Please design the front bumper of a 9.5 kg robotic mower. Datum: x from the centre line, y rearward from the drive axle, z from the lawn.

It continues the body frame's face, which runs in plan through (0, -218), (82, -202), (125, -168) and (162, -111). The frame's lower edge is at z = 146 out to x = 72, 117 at x = 124 and 102 at x = 166. The wheel arches begin at y = -108.

The frame offers four upright lugs with 4.3 mm holes. Their front faces and holes lie at (±48, -182, 108) and (±151.5, -115, 97). The lugs run from 6 mm below the holes up into the frame, and their faces lean forward by half a degree as they rise.

Blades sweep 65 mm round (±66, -97), and the bumper can move 10 mm towards them. Grass 75 mm tall must pass under the middle 200 mm; the corners should hang lower to screen the blades.

Worst blow: 105 N rearward at the middle, z = 141. Fingertips need a hold there to tip the nose up. Outdoor use, frost included. 20,000 a year.

The bumper must take knocks and spring back, so I choose PP impact copolymer with a UV stabiliser, injection moulded with a 3 mm wall; the homopolymer turns brittle near 0 °C. It is drawn forward, with its bosses and ribs along the same direction.

The upper edge follows the frame with a gap of 0.6 mm. The lower edge runs at about 86 mm in the middle for the grass and drops to about 54 mm at the corners.

The finger hold is a slot 8 mm deep with bevelled edges, and a scoop in it goes 17 mm deep. The scoop's back wall comes to about 7 mm from the inner lugs. I use that: a rib behind it at each lug bridges the gap and hands the blow straight to the frame. The blow lands 33 mm above the inner screws and the ribs bear 18.5 mm above them, so each rib carries 52.5 × 33 / 18.5, about 94 N, on some 20 mm², under 5 MPa. Each inner screw is pulled with the difference, about 41 N. Both are small for PP.

Four 8.6 mm bosses meet the lugs, cored for thread-forming screws. Their ends lean by half a degree, like the lugs. A small bead runs along the lower edge.

CAD program (CadQuery, mm):

```python
"""Bumper."""

import math
from functools import cache
import cadquery as cq

SIDES = (-1, 1)
PILOT = 3.2
BOSS = 8.6
NOSE = [
    (44, [(0, -181), (40, -179), (78, -172), (108, -161), (132, -147), (151, -126), (163, -100), (167, -70)]),
    (84, [(0, -199), (42, -196), (80, -186), (111, -171), (135, -150), (154, -127), (166, -100), (170, -70)]),
    (120, [(0, -213), (43, -209), (82, -198), (113, -180), (137, -153), (156, -126), (167, -100), (171, -70)]),
    (154, [(0, -219), (43, -215), (82, -202), (113, -182), (137, -154), (156, -126), (167, -100), (171, -70)]),
]
SEAM = [(0, 145), (42, 145), (72, 146), (88, 141), (105, 129), (124, 117), (145, 111), (166, 103), (185, 96)]
CHIN = [(0, 87), (43, 87), (79, 88), (103, 88), (124, 83), (137, 72), (147, 54)]
BUMPER_WALL = 3
BUMPER_END = -109
CHIN_LIP_HALF, CHIN_LIP_H, CHIN_LIP_PROUD = 124, 3.5, 1.2
SLOT_OUTER, SLOT_INNER, SLOT_SCOOP = [(72, 138), (100, 112), (76, 96)], [(69, 134), (90, 114), (73, 102)], [(65, 131), (55, 122)]
SLOT_BEVEL, SLOT_DEPTH, SCOOP_DEPTH, SLOT_RIB_W, SLOT_RIB_SUNK = 4, 8, 17, 3, 1.2
BUMPER_SCREWS = [(s * x, y, z) for x, y, z in ((48, -182, 108), (151.5, -115, 97)) for s in SIDES]
LUG_DRAFT = 0.55
PROP_Z = (123, 130)
PROP_L = 10.5


def slope(degrees):
    return math.tan(math.radians(degrees))


def both(half):
    """A half outline from front to rear, and its mirror image back again."""
    return [*half, *((-x, *rest) for x, *rest in half[::-1])]


def rib(a, b, thick, tip, root, draft=0.6):
    """A rib along y from a to b in x, z, with round ends; it is so thick at its tip."""
    (x0, z0), (x1, z1) = a, b
    length, high = math.dist(a, b) + thick, abs(root - tip)
    plane = cq.Plane(((x0 + x1) / 2, tip, (z0 + z1) / 2), (x1 - x0, 0, z1 - z0), (0, root - tip, 0))
    thin, wide = [
        cq.Sketch().rect(length + 2 * grow, thick + 2 * grow).vertices().fillet(0.45 * thick + grow)
        for grow in (0, high * slope(draft))
    ]
    return cq.Workplane(plane).placeSketch(thin, wide.moved(cq.Location(cq.Vector(0, 0, high)))).loft(ruled=True)


def peg(x, z, d, tip, root, draft=1):
    """A round boss or core pin along y; d is its size at the tip."""
    r, high = d / 2, abs(root - tip)
    return cq.Solid.makeCone(r, r + high * slope(draft), high, cq.Vector(x, tip, z), cq.Vector(0, root - tip, 0))


def front_view(points, rise):
    """A half table of x, z and its mirror image, moved up by rise."""
    return [(-x, z + rise) for x, z in points[:0:-1]] + [(x, z + rise) for x, z in points]


def under_seam():
    """All that lies under the seam and ahead of the axle; it falls a degree to the rear."""
    top = front_view(SEAM, 100 * slope(1))
    x = top[-1][0]
    wire = cq.Workplane("XZ", origin=(0, -300, 0)).spline(top).lineTo(x, 0).lineTo(-x, 0).close().val()
    return cq.Solid.extrudeLinear(cq.Face.makeFromWires(wire), cq.Vector(0, 260, -260 * slope(1)))


def nose_curve(z, points, inset):
    curve = [cq.Vector(-x, y, z) for x, y in points[:0:-1]] + [cq.Vector(x, y, z) for x, y in points]
    ways = [(curve[min(i + 1, len(curve) - 1)] - curve[max(i - 1, 0)]).cross(cq.Vector(0, 0, 1)).normalized() for i in range(len(curve))]
    return cq.Edge.makeSpline([p - w * inset for p, w in zip(curve, ways)], parameters=list(range(len(curve))))


@cache
def nose(inset=0):
    """The bumper's body, or the same so far inside it."""
    curves = [nose_curve(z, points, inset) for z, points in NOSE]
    return cq.Solid.makeLoft([cq.Wire.assembleEdges([c, cq.Edge.makeLine(c.endPoint(), c.startPoint())]) for c in curves])


@cache
def nose_y(x, z):
    ray = cq.Edge.makeLine(cq.Vector(abs(x), -300, z), cq.Vector(abs(x), 0, z))
    return min(v.Y for v in ray.intersect(nose()).Vertices())


def slot_wire(corners, grow, y=None, depth=0):
    """The slot's outline: flat at y, or following the bumper so deep inside it."""
    last = len(corners) - 1
    half = [(x + grow * (1.3 if 0 < k < last or k == 0 and last == 1 else 0.5), z + grow * ((k == 0) - (k == last))) for k, (x, z) in enumerate(corners)]
    whole, edges = both(half), []
    for (x0, z0), (x1, z1) in zip(whole, whole[1:] + whole[:1]):
        spots = [(x0 * (1 - t / 4) + x1 * t / 4, z0 * (1 - t / 4) + z1 * t / 4) for t in range(5)]
        edges.append(cq.Edge.makeSpline([cq.Vector(x, nose_y(x, z) + depth if y is None else y, z) for x, z in spots], parameters=list(range(5))))
    return cq.Wire.assembleEdges(edges)


@cache
def slot_pockets(wall):
    """The grip slot with its bevel, and the deeper scoop in it; or the same grown by a wall."""
    mouth = cq.Solid.makeLoft([slot_wire(SLOT_OUTER, wall + 1.8, y=-240), slot_wire(SLOT_OUTER, wall + 0.5, depth=wall / 3 - 0.5),
                               slot_wire(SLOT_INNER, wall, depth=SLOT_BEVEL + wall / 2), slot_wire(SLOT_INNER, wall - 2, y=-160)], True)
    scoop = cq.Solid.makeLoft([slot_wire(SLOT_SCOOP, wall + 0.8, y=-225), slot_wire(SLOT_SCOOP, wall - 1.2, y=-160)], True)
    return [cq.Workplane(obj=mouth).cut(nose(SLOT_DEPTH + wall)), cq.Workplane(obj=scoop).cut(nose(SCOOP_DEPTH + wall))]


def under_chin(rise=0):
    """All that lies under the bumper's lower edge; it rises a degree to the rear."""
    top = front_view(CHIN, rise - 100 * slope(1))
    z = top[-1][1]
    wire = (
        cq.Workplane("XZ", origin=(0, -260, 0))
        .spline(top)
        .lineTo(200, z)
        .lineTo(200, 0)
        .lineTo(-200, 0)
        .lineTo(-200, z)
        .close()
        .val()
    )
    return cq.Solid.extrudeLinear(cq.Face.makeFromWires(wire), cq.Vector(0, 260, 260 * slope(1)))


def chin_lip(proud, high):
    """The bead along the bumper's lower edge."""
    reach = cq.Workplane("XY", origin=(0, -200, 110)).box(2 * CHIN_LIP_HALF, 200, 100)
    return cq.Workplane(obj=nose(-proud)).intersect(under_chin(high)).intersect(reach)


def slot_ribs():
    """A rib bridges the bevel at each of the slot's points."""
    (x0, z0), (x1, z1) = SLOT_INNER[1], SLOT_OUTER[1]
    y = nose_y(x0, z0) - 2
    return [rib((s * x0, z0), (s * (x1 + 3), z1), SLOT_RIB_W, y, y + 24, draft=2).intersect(nose(SLOT_RIB_SUNK)) for s in SIDES]


def bumper_room(wall):
    room = cq.Workplane(obj=nose(wall))
    for pocket in slot_pockets(wall):
        room = room.cut(pocket)
    return room


def up_to_lug(shape, x, y, z):
    """Its face leans like the lug that it bears on."""
    plane = cq.Plane((x, y, z), (1, 0, 0), (0, -1, -slope(LUG_DRAFT)))
    return shape.intersect(cq.Workplane(plane).rect(80, 80).extrude(60))


def bumper_boss(x, y, z):
    boss = cq.Workplane(obj=peg(x, z, BOSS, y + 1, y - 30))
    return up_to_lug(boss.intersect(nose(BUMPER_WALL / 2 + SLOT_DEPTH * (abs(x) < SLOT_OUTER[1][0]))), x, y, z)


def bumper_prop(x, y, z):
    """A rib behind the scoop that hands a blow on the nose straight to the lug."""
    return up_to_lug(rib(*((x, h) for h in PROP_Z), 2.4, y + 1, y - PROP_L), x, y, z)


def bumper_pilot(x, y, z):
    """Cored down to the bumper's wall."""
    depth = 11 if abs(x) < SLOT_OUTER[1][0] else 22
    return cq.Workplane(obj=peg(x, z, PILOT - 0.35, y - depth, y + 1, 0.6)).intersect(nose(BUMPER_WALL - 0.8))


def make_bumper():
    body = (
        cq.Workplane(obj=nose())
        .union(chin_lip(CHIN_LIP_PROUD, CHIN_LIP_H))
        .intersect(under_seam())
        .cut(under_chin())
        .cut(cq.Workplane("XY", origin=(0, BUMPER_END + 100, 100)).box(400, 200, 200))
        .cut(bumper_room(BUMPER_WALL))
    )
    for at in BUMPER_SCREWS[:2]:
        body = body.union(bumper_prop(*at))
    ribs = slot_ribs()
    for pocket in slot_pockets(0):
        for bridge in ribs:
            pocket = pocket.cut(bridge)
        body = body.cut(pocket)
    for at in BUMPER_SCREWS:
        body = body.union(bumper_boss(*at))
    for at in BUMPER_SCREWS:
        body = body.cut(bumper_pilot(*at))
    return body


result = make_bumper()
```
